Four small geared motors in a fibre instrument each have to turn rotation into fine travel, and the load must stay put when the current is off. That makes 12,000 screws a year, all alike. Measured from the motor's mounting face, the shaft is 3 mm thick, ends at 10 mm and has a flat 0.5 mm deep from 1 mm up. Motor screw heads reach to 3.1 mm. Two of the screws drive a stainless M3 x 0.5 nut that moves between 15.4 and 21.8 mm. The other two drive an acetal M3 x 0.5 nut, whose lower end must be stopped at 13.6 mm; there the screw's tip must stay below 24.1 mm. The axial load is about 3 N.

Holding without current is settled by the thread. M3 x 0.5 climbs at atan(0.5 / (π x 2.68)) = 3.4 degrees, well under the friction angle of brass on steel or acetal, so the load cannot turn it back.

Brass C360 turns quickly from bar and does not seize on a stainless nut. At 3 N, stress is no concern: the 2.3 mm neck has 4.2 mm² and sees 0.7 MPa.

The hub is 7 mm in diameter and 10 mm long. It starts 3.6 mm from the motor's face, clear of the screw heads, so its end lies at 13.6 mm and is itself the stop for the acetal nut. An M2 set screw, 3 mm from the hub's lower end, bears on the shaft's flat through 2 mm of wall, five turns of thread. The 3.02 mm bore is 7.6 mm deep, more than the shaft needs.

A relief 1.3 mm long, below the thread's root, lets the threading tool run out. Thread follows to 23.6 mm, with a chamfered tip.

The part in CadQuery (millimetres):

```python
"""Lead screw. M3 x 0.5; its hub is locked on the flat of a motor's shaft by a set screw M2. z = 0 is the hub's lower end, 3.6 mm above the motor's mounting face."""

import cadquery as cq

HUB = (7, 10)
SCREW_L = 10
SET_SCREW_Z = 3

SCREW_RELIEF, HUB_BORE = (2.3, 1.3), (3, 7)

screw = (
    cq.Workplane("XY")
    .circle(HUB[0] / 2)
    .extrude(HUB[1])
    .faces(">Z")
    .workplane()
    .circle(SCREW_RELIEF[0] / 2)
    .extrude(SCREW_RELIEF[1])
    .faces(">Z")
    .workplane()
    .circle(3 / 2)
    .extrude(SCREW_L - SCREW_RELIEF[1])
    .faces(">Z")
    .edges()
    .chamfer(0.35)
    .faces("<Z")
    .workplane(origin=(0, 0, 0))
    .hole(HUB_BORE[0] + 0.02, HUB_BORE[1] + 0.6)
)

set_screw_hole = cq.Workplane("XZ", origin=(0, 0, SET_SCREW_Z)).circle(2 / 2).extrude(-HUB[0])

result = screw.cut(set_screw_hole)
```
